- The half of an actuator's housing cover that faces the wheelchair, on the left side. 150 a year.
- Datum: the actuator's foot pivot, with x along its square tube. The halves meet in the plane of the tube's axis.
- To cover: a gear block 48 mm thick at the foot, a 38.1 mm tube with a duct 11.6 mm wide that stands out 4.3 mm on the side away from the motor, and a 36 mm motor parallel to it, 37.5 mm to the side, which ends at x = 152.
- The other half has posts for 2.9 mm tapping screws at (177, -30), (174, 26), (60, -29) and (0, 54).
- Openings: a 24 mm pivot collar at the datum; at the foot end, a cable of 5 mm at y = 22 and a hand-winding socket at y = 37.5.
- Beyond x = 140 a lift arm swings past, 28 mm from the axis plane. Keep 3 mm off it.
- Knocks, splashes, disinfectant.

The arm swinging past shapes this half. Over the gear block it has to be 27 mm high: 24 for the block and 3 for the face. That would leave 1 mm to the arm, so from x = 60 the face falls away by 2 degrees. At x = 140 it stands 24.2 mm high and clears the arm by 3.8. The room inside is still 20.8 mm at the motor's end, over a radius of 18.

I print it in PA12. At 150 a year no mould pays for a shape with sloping face, posts and holes in two directions, and PA12 is tough enough for knocks. Side walls are 2.5 mm.

Four 9 mm posts take the screws from this side, where their heads don't show. A 25 mm hole passes the pivot's collar. The openings for cable and winding socket are cut half in each cover, so the halves close round them. A notch in the outline leaves part of the tube uncovered.

The part in build123d (millimetres):

```python
"""Left inner cover.

The origin is the foot pivot, in the plane where the halves meet; z points to the wheelchair.
The sizes below take y toward the motor, as the brief does. The last line mirrors the part, so in the result y points away from the motor.
"""

import functools
import math
from collections import namedtuple
from build123d import *

SHELL = 2.5
PIVOT_HEAD = (24, 5)
COVER_HALF = 27
COVER_FACE = 3
OUTER_TUBE = 38.1
GEAR_MODULE = 1.25
SCREW_TEETH = 32
MOTOR_TEETH = 28
GEAR_CENTRES = GEAR_MODULE * (SCREW_TEETH + MOTOR_TEETH) / 2
BLOCK_TOP = 42
LID_T = 8
HAND_ROOM = (14, 11)
DUCT = (9, 3)
DUCT_WALL = 1.3
COVER_OUTLINE = [(-30, 8, 42), (-7, -39, 42), (70, -36, 5), (83, 11, 6), (131, 11, 14), (179, -45, 5), (187, -45, 3), (187, 30, 5), (168, 38, 10), (159, 64, 6), (-17, 64, 34)]
COVER_TAPER = (60, 2)  # from there on the inner half falls away by so many degrees, to pass the arm
COVER_SCREWS = [(177, -30), (174, 26), (60, -29), (0, 54)]
LEAD_SOCKET_Y = 22
PITCH = {3: 0.5, 4: 0.7, 5: 0.8, 6: 1, 8: 1.25}
CLEAR = {3: 3.4, 4: 4.5, 5: 5.5, 6: 6.6, 8: 9}
PX = (1, 0, 0)
PZ = (0, 0, 1)
NZ = (0, 0, -1)


def polar(r, angle, start=(0, 0)):
    return (start[0] + r * math.cos(math.radians(angle)), start[1] + r * math.sin(math.radians(angle)))


def heading(a, b):
    return math.degrees(math.atan2(b[1] - a[1], b[0] - a[0]))


def closed(arcs):
    """A face from (start, middle, end) arcs, joined by straight lines."""
    edges = []
    for (a, m, b), after in zip(arcs, arcs[1:] + arcs[:1]):
        if math.dist(a, b) > 1e-6:
            edges.append(Edge.make_three_point_arc(a, m, b))
        if math.dist(b, after[0]) > 1e-6:
            edges.append(Edge.make_line(b, after[0]))
    face = Face(Wire(edges))
    return face if face.normal_at().Z > 0 else -face


def rounded(corners):
    """A polygon of (x, y) or (x, y, corner radius)."""
    arcs = []
    for before, here, after in zip(corners[-1:] + corners[:-1], corners, corners[1:] + corners[:1]):
        r, come = (here[2] if len(here) > 2 else 0), heading(before, here)
        turn = (heading(here, after) - come + 180) % 360 - 180
        side = math.copysign(90, turn)
        start = polar(-r * math.tan(math.radians(abs(turn) / 2)), come, here)
        centre = polar(r, come + side, start)
        arcs.append((start, polar(r, come - side + turn / 2, centre), polar(r, come - side + turn, centre)))
    return closed(arcs)


def window(x0, x1, y0, y1, r):
    return rounded([(x0, y0, r), (x1, y0, r), (x1, y1, r), (x0, y1, r)])


def pierced(outline, *openings):
    with BuildSketch() as sketch:
        add(outline)
        add(list(openings), mode=Mode.SUBTRACT)
    return sketch.sketch


def disc(d, at=(0, 0)):
    return Face(Wire.make_circle(d / 2, Plane((*at, 0))))


def raise_up(outline, z0, z1, mode=Mode.ADD):
    """Extrudes an outline from z0 to z1 in the part being built."""
    extrude(Pos(0, 0, z0) * outline, amount=z1 - z0, dir=PZ, mode=mode)


Drilled = namedtuple("Drilled", "at way d depth fit blind sink")


def plain(at, way, d, depth, sink=0, blind=False):
    return Drilled(at, way, d, depth, "drill", blind, sink)


def drill(holes):
    """Cuts a table of holes in the part being built; threads are drawn at their major diameter."""
    tools = []
    for h in holes:
        r = h.d / 2
        mouth = [(h.sink / 2, 0), (r, h.sink / 2 - r)] if h.sink else [(r, 0)]
        end = [(0, h.depth)]
        if h.blind and h.fit == "tap":
            core, deep = r - PITCH[h.d] / 2, h.depth + 2 * PITCH[h.d]
            end = [(core, h.depth), (core, deep), (0, deep + 0.6 * core)]
        elif h.blind and h.fit in ("drill", "ream"):
            end = [(0, h.depth + 0.6 * r)]
        section = Plane.XZ * rounded([(0, 0), *mouth, (r, h.depth), *end])
        tools.append(Plane(h.at, z_dir=h.way) * Solid.revolve(section, 360, Axis.Z))
    add(tools, mode=Mode.SUBTRACT)


def length_of(section, x0, x1, mode=Mode.ADD):
    """A length of a profile along x, in the part being built."""
    extrude(Plane.YZ.offset(x0) * section, amount=x1 - x0, dir=PX, mode=mode)


LID_TOP = BLOCK_TOP + LID_T
DUCT_FLOOR = -OUTER_TUBE / 2 - DUCT[1]


def duct_outline(more=0):
    low, w = DUCT_FLOOR - DUCT_WALL - more, DUCT[0] / 2 + DUCT_WALL + more
    return rounded([(low, -w, 1.5 + more), (1 - OUTER_TUBE / 2, -w), (1 - OUTER_TUBE / 2, w), (low, w, 1.5 + more)])


def cover_body(outline, height, inner):
    with BuildPart() as body:
        raise_up(outline, 0, height)
        if inner:
            split(bisect_by=Plane(Location((COVER_TAPER[0], 0, height), (0, COVER_TAPER[1], 0))), keep=Keep.BOTTOM)
    return body.part


@functools.cache
def cover_half(inner):
    outline, h = rounded(COVER_OUTLINE), OUTER_TUBE / 2 + 0.2
    plan = pierced(Face(outline.outer_wire().offset_2d(-SHELL)), *[disc(9 if inner else 7, spot) for spot in COVER_SCREWS])
    outside, room = cover_body(outline, COVER_HALF, inner), cover_body(plan, COVER_HALF - COVER_FACE, inner)
    with BuildPart() as half:
        add(outside)
        rim = [e for face in half.faces() if face.normal_at().Z > 0.9 for e in face.edges()]
        chamfer([e for e in rim if rim.count(e) == 1], 2)
        add(room, mode=Mode.SUBTRACT)
        for section in (window(-h, h, -h, h, 4), duct_outline(0.2)):
            length_of(section, LID_TOP + 14, LID_TOP + 164, Mode.SUBTRACT)
        drill([plain((0, 0, COVER_HALF), NZ, PIVOT_HEAD[0] + 1, COVER_FACE), plain((-32, LEAD_SOCKET_Y, 0), PX, 6, 14), plain((-32, GEAR_CENTRES, 0), PX, HAND_ROOM[0], 17)])  # pivot, cable, hand winding
        for x, y in COVER_SCREWS:
            drill([plain((x, y, 0), PZ, CLEAR[3], 4), plain((x, y, 4), PZ, 6.2, COVER_HALF)] if inner else [plain((x, y, 0), PZ, 2.3, 14)])
    return half.part


part = cover_half(True)

result = mirror(part, Plane.XZ)
```
